Surveyors move a satellite receiver from one drone to another. This part is its outer cover and mounts it on the drone's nose.

Datum: the antenna's vertical axis, at the height of two pads on the nose.

- Pads: 31.5 mm each side and 6.5 mm behind, with M3 threads. Hand screws have knobs 9 mm across; washers 6 x 0.5 mm under the cover keep them from getting lost.
- The nose is curved, and its crown stands about 4 mm above the pads.
- Antenna: 32 mm across, 29 mm tall, as high as possible, with clear reception upward.
- Receiver floor: a disc of 45 mm, top face 9.9 mm up, with three 2.2 mm thread-forming screws on a 20.6 mm radius, one straight ahead.
- The receiver's warm air must get out, through mesh.
- Height: at most 65 mm above the pads.
- Someone will lift the 1.24 kg aircraft by it; the aircraft's centre of gravity lies about 90 mm behind the datum.
- Outdoors, -10 to 40 °C; 4,000 a year.

Polycarbonate lets satellite signals through and stands knocks, so the cover is a single moulding with 1.4 mm walls.

It is a cone, 50.8 mm across at the foot and 42.4 mm at the top, which gives the mould its draft. Its top is 50.4 mm above the pads, and the antenna hangs directly under it. A squared hump stands behind.

Two wings, about 3.4 mm thick, follow the nose with a gap of 0.15 mm, so the clamping load goes through the pads and not the curved skin. Each screw clamps 2.7 mm of plastic. Held level by the dome, the aircraft pries with 12.1 N x 84 mm = 1 N m. The dome's front edge then bears on the nose about 30 mm ahead of the screws, and each screw takes about 23 N, which is little for that thickness. A recess 0.55 mm deep underneath hides the washer that keeps the screw.

Three bosses inside take the receiver floor's screws. Two slots at the front, each 12.1 x 2.8 mm, let the warm air out; they need the mould's only slide.

The model, in CadQuery:

```python
"""Dome. Radome with two wings that follow the nose.

Drawn in the aircraft's coordinates: the brief's datum lies at (0, -90.5, 92.6), the nose points to -y and z is up.
"""

import math
import cadquery as cq

SIDES = (1, -1)
WALL = 1.4
BOSS = 4.6
PILOT = 1.7
NOSE_SEAM = 78.5
NOSE_TOP = ((-127, 4, 81.5, 2.2), (-126, 10.5, 84, 2.3), (-124, 17.5, 86.5, 2.5), (-120, 27.5, 89.3, 2.6), (-116, 35, 91.2, 2.6), (-112, 38.4, 92.6, 2.5), (-104, 40.8, 94.6, 2.4),
            (-90, 42.7, 97, 2.2), (-72, 43.5, 99.2, 2.1), (-54, 43.2, 101, 2.1), (-36, 37.5, 102.4, 2.4), (-15, 28.6, 103.4, 3))
DOME_Y, DOME_FOOT, DOME_TOP, DOME_D = -90.5, 86, 143, (50.8, 42.4)
DOME_WING, WING_RISE = ((13, -111.4), (36, -88.8), (36, -78), (17, -69)), 3.6
DOME_BLEND = ((24.1, 101.6), (24.6, 97.9), (29.5, 95.4))  # radius and height, where the dome flares into its wings
DOME_VENT = (2.7, 14.8, 108.2, 2.8)  # from, to, height, opening
THUMB, THUMB_PAD, THUMB_SEAT, KNOB = (31.5, -84), 92.6, 95.3, (9, 8.6, 20)  # knob: across, high, flutes
KEEPER = (3, 6, 0.5)  # retaining washer of a thumb screw
SADDLE = 101.2
SADDLE_SCREWS = 20.6


def eased(rows, count, sizes):
    """Rows at even steps on curves that pass through the given ones and never overshoot."""
    steps = [math.dist(a[:sizes], b[:sizes]) for a, b in zip(rows, rows[1:])]
    rates = [[(v - u) / h for u, v in zip(a, b)] for a, b, h in zip(rows, rows[1:], steps)]
    slopes = [rates[0], *([2 * p * q / (p + q) if p * q > 0 else 0 for p, q in zip(a, b)] for a, b in zip(rates, rates[1:])), rates[-1]]
    out = []
    for i in range(count):
        s, k = i * sum(steps) / (count - 1), 0
        while k < len(steps) - 1 and s > steps[k]:
            s, k = s - steps[k], k + 1
        t, h = s / steps[k], steps[k]
        out.append(tuple((1 + 2 * t) * (1 - t) ** 2 * a + t * (1 - t) ** 2 * h * p + t * t * (3 - 2 * t) * b + t * t * (t - 1) * h * q for a, b, p, q in zip(rows[k], rows[k + 1], slopes[k], slopes[k + 1])))
    return out


def lean(length, angle):
    return abs(length) * math.tan(math.radians(angle))


def polar(r, angle):
    return r * math.cos(math.radians(angle)), r * math.sin(math.radians(angle))


def post(spots, z0, z1, d, draft=0.0):
    """A post on each spot, d across at z0; with draft it narrows toward z1."""
    length, way = abs(z1 - z0), cq.Vector(0, 0, math.copysign(1, z1 - z0))
    posts = []
    for x, y in spots:
        foot = cq.Vector(x, y, z0)
        if draft:
            posts.append(cq.Solid.makeCone(d / 2, d / 2 - lean(length, draft), length, foot, way))
        else:
            posts.append(cq.Solid.makeCylinder(d / 2, length, foot, way))
    return cq.Workplane(obj=cq.Compound.makeCompound(posts))


def arch(y, half, high, n, base):
    """Half a superellipse across the nose, leaning in from the seam for draft."""
    slope = min(0.025 * high, 0.5 * half)
    turns = [k * math.pi / 400 for k in range(401)]
    rise = [abs(math.sin(t)) ** (2 / n) if 0 < k < 400 else 0 for k, t in enumerate(turns)]
    fine = [cq.Vector((half - slope * r) * math.copysign(abs(math.cos(t)) ** (2 / n), math.cos(t)), y, base + high * r) for t, r in zip(turns, rise)]
    run = [0]
    for a, b in zip(fine, fine[1:]):
        run.append(run[-1] + (b - a).Length)
    points, i = [fine[0]], 0
    for k in range(1, 16):
        s = run[-1] * k / 16
        while run[i + 1] <= s:
            i += 1
        points.append(fine[i] + (fine[i + 1] - fine[i]) * ((s - run[i]) / (run[i + 1] - run[i])))
    points.append(fine[-1])
    ways = [cq.Vector(-3 * slope, 0, way * high).normalized() * (run[-1] / 16) for way in (1, -1)]
    curve = cq.Edge.makeSpline(points, tangents=ways, parameters=[float(k) for k in range(17)], scale=False)
    return cq.Wire.assembleEdges([curve, cq.Edge.makeLine(fine[-1], fine[0])])


def nose(rows):
    """The nose above its seam."""
    fine = eased(rows, 200, 2)
    sections = []
    for i in range(24):
        y, w, z, n = fine[round(i * 199 / 23)]
        sections.append(arch(y, w, z - NOSE_SEAM, n, NOSE_SEAM))
    return cq.Workplane(obj=cq.Solid.makeLoft(sections))


def dome_body(wall=0.0):
    foot, top = DOME_D
    cone = (
        cq.Workplane(obj=cq.Solid.makeCone(foot / 2 - wall, top / 2 - wall, DOME_TOP - DOME_FOOT, cq.Vector(0, DOME_Y, DOME_FOOT - wall)))
        .faces(">Z").edges().fillet(3.2 - wall)
    )
    hump = (
        cq.Workplane("XY", origin=(0, -76.3, DOME_FOOT + 1 - wall))
        .placeSketch(cq.Sketch().rect(40.8 - 2 * wall, 23.4 - 2 * wall).vertices().fillet(5.5 - wall))
        .extrude(115 - DOME_FOOT - 1, taper=2.5)
    )
    return cone.union(hump)


nose_top = nose(NOSE_TOP)
thumbs = [(side * THUMB[0], THUMB[1]) for side in SIDES]
saddle_spots = [(x, y + DOME_Y) for x, y in (polar(SADDLE_SCREWS, a) for a in (-90, 30, 150))]

# wings, with the flare of the dome kept 0.15 inside their drafted sides
wing_outline = [*DOME_WING, *((-x, y) for x, y in DOME_WING[::-1]), DOME_WING[0]]
wings = (
    cq.Workplane("XY", origin=(0, 0, DOME_FOOT + 0.5))
    .placeSketch(cq.Sketch().polygon(wing_outline).vertices(">X or <X").fillet(2.5))
    .extrude(24, taper=1.5)
)
flare = (
    cq.Workplane("XZ", origin=(0, DOME_Y, 0))
    .polyline([(20, DOME_BLEND[0][1]), *DOME_BLEND, (DOME_BLEND[-1][0], 88), (20, 88)])
    .close()
    .revolve(360, (0, 0, 0), (0, 1, 0))
    .edges(cq.selectors.RadiusNthSelector(2))
    .fillet(3.6)
    .intersect(wings.translate((0, 0, -0.15 / math.tan(math.radians(1.5)))))
)

dome = (
    dome_body()
    .union(wings.intersect(nose_top.translate((0, 0, WING_RISE))))
    .union(flare)
    .union(post(thumbs, 90, THUMB_SEAT, 8.6, 2))
    .cut(dome_body(WALL))
    .cut(nose_top.translate((0, 0, 0.15)))
)

# thumb screws
dome = (
    dome.cut(post(thumbs, 80, THUMB_PAD, 7.9))
    .cut(post(thumbs, THUMB_SEAT, 110, KNOB[0] + 0.8))
    .union(post(thumbs, THUMB_PAD, THUMB_PAD + 2, 7))
    .cut(post(thumbs, THUMB_PAD - 1, THUMB_PAD + KEEPER[2] + 0.05, KEEPER[1] + 0.1))
)

# saddle bosses
dome = dome.union(dome_body(WALL / 2).intersect(post(saddle_spots, DOME_TOP, SADDLE + 1.3, BOSS + 0.5, 0.55)))

# holes, vents and the centre mark on top
start, end, height, opening = DOME_VENT
vents = (
    cq.Workplane("XZ", origin=(0, -105, 0))
    .pushPoints([(side * (start + end) / 2, height) for side in SIDES])
    .slot2D(end - start, opening)
    .extrude(15)
)
dome = (
    dome.cut(post(saddle_spots, SADDLE + 1, 116, PILOT + 0.06, 0.55))
    .cut(post(thumbs, 85, 100, 3.3))
    .cut(vents)
    .cut(post([(0, DOME_Y)], DOME_TOP + 1, DOME_TOP - 0.25, 6, 45))
)

result = dome
```
